- Last gear of a servo, which turns the user's horn and a position sensor through 180°.
- Datum: its underside, on its axis.
- Driven by a 12-tooth pinion, module 0.4, 20°, shift +0.3, at 11.0 mm centres, with teeth from 1.5 to 6.6 mm. Reduction: 3.5 : 1. Above it a 14.6 mm wheel turns on the same axis, from 6.6 to 9.1 mm.
- Two 6 × 10 × 2.5 mm ball bearings. The lower one starts at 0, its inner ring on a fixed spigot; the upper one starts at 9.6 mm, its outer ring in a cover.
- Horn: standard 25-tooth spline, 5.9 mm across, free from 13.0 to 17.5 mm; M3 screw from above.
- Sensor coupling: a plastic insert with rounded ends, 6.5 × 4.5 × 2.0 mm, from 2.8 mm up, fitted from below.
- Surrounding room: 18.0 mm across.
- 2.94 N·m at stall, greased; 50,000 a year.

Gear, shaft and spline are one piece, so no joint has to carry 2.94 N·m. Metal injection moulding forms the teeth, the spline and the insert's blind pocket together; machining them all would take several set-ups. The steel is then case-hardened.

The ratio gives 42 teeth, 17.7 mm across, inside the 18 mm room. The 4.3 mm face lies within the pinion's teeth and ends 0.5 mm below the wheel above. The 6.5 mm shaft clears that wheel by 0.4 mm.

A collar 11.6 mm across holds the lower bearing's outer ring, 0.01 mm tight. A relief above it keeps the inner ring free. The upper seat is 5.995 mm, so that bearing slides off for service. Both seats are ground after hardening.

The shaft is cored 3 mm from below, to avoid a thick section in sintering. From above it is tapped M3, 5 mm deep. Round the thread, at the spline's root, stall torque gives about 120 MPa in shear.

The part in CadQuery (millimetres):

```python
"""Output gear."""

from math import acos, cos, pi, radians, sin, tan
import cadquery as cq

DRAFT = 0.5  # degrees, on the shaft and the spline
RIB_DRAFT = 1.0


class Gear:
    def __init__(self, module, teeth, shift, tip, backlash):  # backlash: off each tooth
        self.module = module
        self.teeth = teeth
        self.shift = shift
        self.tip = tip
        self.backlash = backlash


PRESSURE_ANGLE = 20
BACKLASH = 0.015
OUTPUT_WHEEL = Gear(0.4, 42, 0.2, 17.7, BACKLASH)
EDGE = 0.1  # broken edges
WHEEL_CHAMFER = 0.2
COLLAR_D, COLLAR_H, OUTPUT_FACE, TOOTH_CHAMFER, UNDER_CHAMFER = 11.6, 1.8, 4.3, 0.4, 0.3
SHAFT_D, SEAT_H, SPLINE_H, OUTPUT_H = 6.5, 9.6, 12.2, 17.5
SPLINE_D, SPLINE_TEETH, SPLINE_ROOT_D, SPLINE_FLANK = 5.9, 25, 5.3, 40  # standard 25T servo spline
SPLINE_FLOOR, SPLINE_RUN_OUT, SPLINE_CHAMFER = 0.1, 0.7, 0.5
CORE_D, CORE_H = 3.0, 9.0  # the shaft is cored out from below
HORN_THREAD, HORN_PITCH, HORN_THREAD_L, HORN_HOLE_L, HORN_SINK_D = 3.0, 0.5, 5.0, 6.5, 3.8  # M3 horn screw
RELIEF_D, RELIEF_H = 9.0, 0.3  # clears the inner ring of the lower bearing
INSERT_L = 6.5
INSERT_W = 4.5
INSERT_H = 2.0
BEARING_D, BEARING_OD, BEARING_W = 6.0, 10.0, 2.5  # MR106
SEAT_D, POCKET_GRIP = 5.995, 0.01  # g5 on the shaft, so that the upper bearing slides off; N7 in the collar


def polar(radius, angle):
    return radius * cos(angle), radius * sin(angle)


def root_radius(gear):
    return gear.module * (gear.teeth / 2 - 1.25 + gear.shift)


def base_radius(gear):
    return gear.module * gear.teeth / 2 * cos(radians(PRESSURE_ANGLE))


def half_tooth(gear, radius):
    """Half the angle that a tooth takes up at this radius; inside the base circle its flanks are radial."""
    pressure = radians(PRESSURE_ANGLE)
    thickness = gear.module * (pi / 2 + 2 * gear.shift * tan(pressure)) - gear.backlash
    roll = acos(min(1.0, base_radius(gear) / radius))
    return thickness / (gear.module * gear.teeth) + tan(pressure) - pressure - tan(roll) + roll


def tooth_gaps(gear, z, height):
    """All gaps of a gear that has a tooth on +X."""
    root, rim, middle = root_radius(gear), gear.tip / 2 + 0.02, pi / gear.teeth
    radii = [root + (rim - root) * share for share in (0, 0.15, 0.4, 0.7, 1)]
    flank = [polar(r, half_tooth(gear, r) - middle) for r in radii]
    opposite = [(x, -y) for x, y in reversed(flank)]
    gap = (
        cq.Workplane("XY", origin=(0, 0, z))
        .moveTo(*flank[0])
        .spline(flank[1:], includeCurrent=True)
        .lineTo(rim + gear.module, 0)
        .lineTo(*opposite[0])
        .spline(opposite[1:], includeCurrent=True)
        .threePointArc((root, 0), flank[0])
        .close()
        .extrude(height)
        .val()
    )
    return (
        cq.Workplane("XY")
        .polarArray(0, 180 / gear.teeth, 360, gear.teeth)
        .eachpoint(lambda loc: gap.moved(loc), True)
    )


def band(diameter, low, high, below=EDGE, above=EDGE):
    """The outline of a diameter between two heights, with a chamfer at either end."""
    r = diameter / 2
    return ([(r - below, low)] if below else []) + [(r, low + below), (r, high - above)] + ([(r - above, high)] if above else [])


WHEEL_TOP = COLLAR_H + OUTPUT_FACE
POCKET_Z = BEARING_W + RELIEF_H


def output_outline(stock):
    """Shaft and spline widen downward by the mould's draft."""
    lean = tan(radians(DRAFT))
    return (band(COLLAR_D, 0, COLLAR_H, EDGE, 0)
            + band(OUTPUT_WHEEL.tip, COLLAR_H, WHEEL_TOP, UNDER_CHAMFER, TOOTH_CHAMFER)
            + [(SHAFT_D / 2 + lean * (SEAT_H - WHEEL_TOP), WHEEL_TOP), (SHAFT_D / 2, SEAT_H)]
            + band(SEAT_D + stock, SEAT_H, SEAT_H + BEARING_W, 0, 0)
            + [(SPLINE_D / 2 + lean * (OUTPUT_H - SPLINE_CHAMFER - SPLINE_H), SPLINE_H)]
            + band(SPLINE_D, SPLINE_H, OUTPUT_H, 0, SPLINE_CHAMFER)[1:])


def bearing_pocket_outline(stock):
    """The lower bearing's seat and the relief above it, from the mouth up."""
    r = (BEARING_OD - POCKET_GRIP) / 2
    return [(r + WHEEL_CHAMFER, 0), (r - stock / 2, WHEEL_CHAMFER + stock / 2), (r - stock / 2, BEARING_W), (RELIEF_D / 2, BEARING_W), (RELIEF_D / 2, POCKET_Z)]


def groove_section(z, floor):
    """One groove of the spline, on +X, with its floor at this radius."""
    depth = (BEARING_D - SPLINE_ROOT_D) / 2
    mouth = SPLINE_FLOOR / 2 + depth * tan(radians(SPLINE_FLANK))
    points = [(floor, -SPLINE_FLOOR / 2), (floor + depth, -mouth), (floor + depth, mouth), (floor, SPLINE_FLOOR / 2)]
    return cq.Wire.makePolygon([cq.Vector(x, y, z) for x, y in points], close=True)


def spline_grooves():
    foot = SPLINE_H + SPLINE_RUN_OUT
    lean = (OUTPUT_H - foot) * tan(radians(2 * DRAFT))
    groove = cq.Solid.makeLoft(
        [groove_section(OUTPUT_H, (SPLINE_ROOT_D - lean) / 2), groove_section(foot, (SPLINE_ROOT_D + lean) / 2),
         groove_section(SPLINE_H, BEARING_D / 2)], True)
    return (
        cq.Workplane("XY")
        .polarArray(0, 0, 360, SPLINE_TEETH)
        .eachpoint(lambda loc: groove.moved(loc), True)
    )


def output_blank(stock=0.0):
    """Without its tapped hole; stock is left on the diameter of both bearing seats."""
    outline = [(0, POCKET_Z), *bearing_pocket_outline(stock)[::-1], *output_outline(stock), (0, OUTPUT_H)]
    drive_pocket = (  # pocket for the drive insert
        cq.Workplane("XY", origin=(0, 0, POCKET_Z))
        .slot2D(INSERT_L, INSERT_W)
        .extrude(INSERT_H)
    )
    core = (
        cq.Workplane("XY", origin=(0, 0, POCKET_Z))
        .circle(CORE_D / 2)
        .extrude(CORE_H - POCKET_Z, taper=RIB_DRAFT)
    )
    return (
        cq.Workplane("XZ")
        .polyline(outline)
        .close()
        .revolve(360, (0, 0), (0, 1))
        .cut(tooth_gaps(OUTPUT_WHEEL, COLLAR_H, OUTPUT_FACE))
        .cut(spline_grooves())
        .cut(drive_pocket)
        .cut(core)
    )


gear = (
    output_blank()
    .faces(">Z")
    .workplane(origin=(0, 0, OUTPUT_H))
    .cskHole(HORN_THREAD, HORN_SINK_D, 90, HORN_THREAD_L)
    .faces(">Z")
    .workplane(origin=(0, 0, OUTPUT_H))
    .hole(HORN_THREAD - HORN_PITCH, HORN_HOLE_L)
)

result = gear
```
